In this breaker a wire link drives the contact carrier through a small latch. While the latch rests on a catch, the carrier follows the hand; when the catch moves away, the latch drops and the contacts open. Design the latch.

Datum, mm: its 1.5 mm pivot pin in the carrier, with X along the nose and the latch resting on the catch.

- The catch is a round face of radius 7.28 about a point at (7.15, -7.28). Its edge lies at X 6.26 and moves towards +X to release. The nose must let go once that edge has moved about 0.9.
- The link's 1.2 mm leg acts at (2.95, -0.52), across the latch's full width.
- With the nose lifted 20 degrees, a stop on the carrier lies 1.9 above the pin's axis, from X 2.2 to 4.6 in the latch's own frame.
- Across the pole there is 4.2 between the carrier's boss and the link's cross wire.

The catch carries an estimated 6 N for as long as the breaker is on, in warm air. Quantity: 600,000 a year.

What matters here is a nose that holds 6 N all day and lets go at the same point each time. The latch is a flat lever of PA6-GF30 V0, injection moulded, 3 mm thick in the 4.2 mm space.

The nose has a straight underside in line with the pivot and ends at 7.2 mm. It touches the top of the round catch at 7.15 mm, so it overlaps the catch's edge by 0.9 mm and drops once that has passed.

The link acts 3 mm from the pivot and the catch at 7.15 mm, so the catch carries at most 3 / 7.15 = 42% of the link's push. That keeps release light.

Where the nose leaves the body it is 1.7 mm deep: 6 x 3.15 / (3 x 1.7² / 6) = 13 MPa, low enough for a lasting load on this plastic.

The bores are 1.7 mm for the pin and 1.4 mm for the link, 0.2 mm over each, with 1.45 mm between them. The back is flat at 1.7 mm and meets the carrier's stop just past 20 degrees of lift.

The model, in OpenSCAD:

```openscad
// Latch.

$fn = 96;

SMALL_PIN_D = 1.5;
PLAY = 0.2;
LEVER_Z = [-4, -1];
LINK_D = 1.2;
EYE_R = 1.6;
LATCH_EYE = 3 * [cos(-10), sin(-10)];
LATCH_L = 7.2;

function unit(v) = v / norm(v);

// Points of the arc that rounds the convex corner p between a and b, counterclockwise.
function arc(a, p, b, radius, steps = 16) =
    let (
        u = unit(a - p),
        v = unit(b - p),
        half = acos(u * v) / 2,
        centre = p + unit(u + v) * radius / sin(half),
        first = p + u * radius / tan(half) - centre,
        start = atan2(first.y, first.x),
        sweep = 180 - 2 * half
    )
    [for (i = [0:steps])
        let (angle = start + sweep * i / steps)
        centre + radius * [cos(angle), sin(angle)]];

// Counterclockwise corners [x, y], or [x, y, radius] where the corner is rounded.
module outline(corners) {
    n = len(corners);
    xy = [for (corner = corners) [corner.x, corner.y]];
    polygon([
        for (i = [0:n - 1])
            each len(corners[i]) == 3
                ? arc(xy[(i + n - 1) % n], xy[i], xy[(i + 1) % n], corners[i][2])
                : [xy[i]]
    ]);
}

module latch() {
    translate([0, 0, LEVER_Z[0]])
        linear_extrude(LEVER_Z[1] - LEVER_Z[0])
            difference() {
                union() {
                    circle(1.8);
                    translate(LATCH_EYE) circle(EYE_R);
                    outline([
                        [-0.5, -1.6], [2.7, -2], [4, 0], [LATCH_L, 0],
                        [LATCH_L - 0.3, 1.1, 0.4], [4.2, 1.7, 2], [0, 1.7]
                    ]);
                }
                circle((SMALL_PIN_D + PLAY) / 2);
                translate(LATCH_EYE) circle((LINK_D + PLAY) / 2);
            }
}

latch();
```
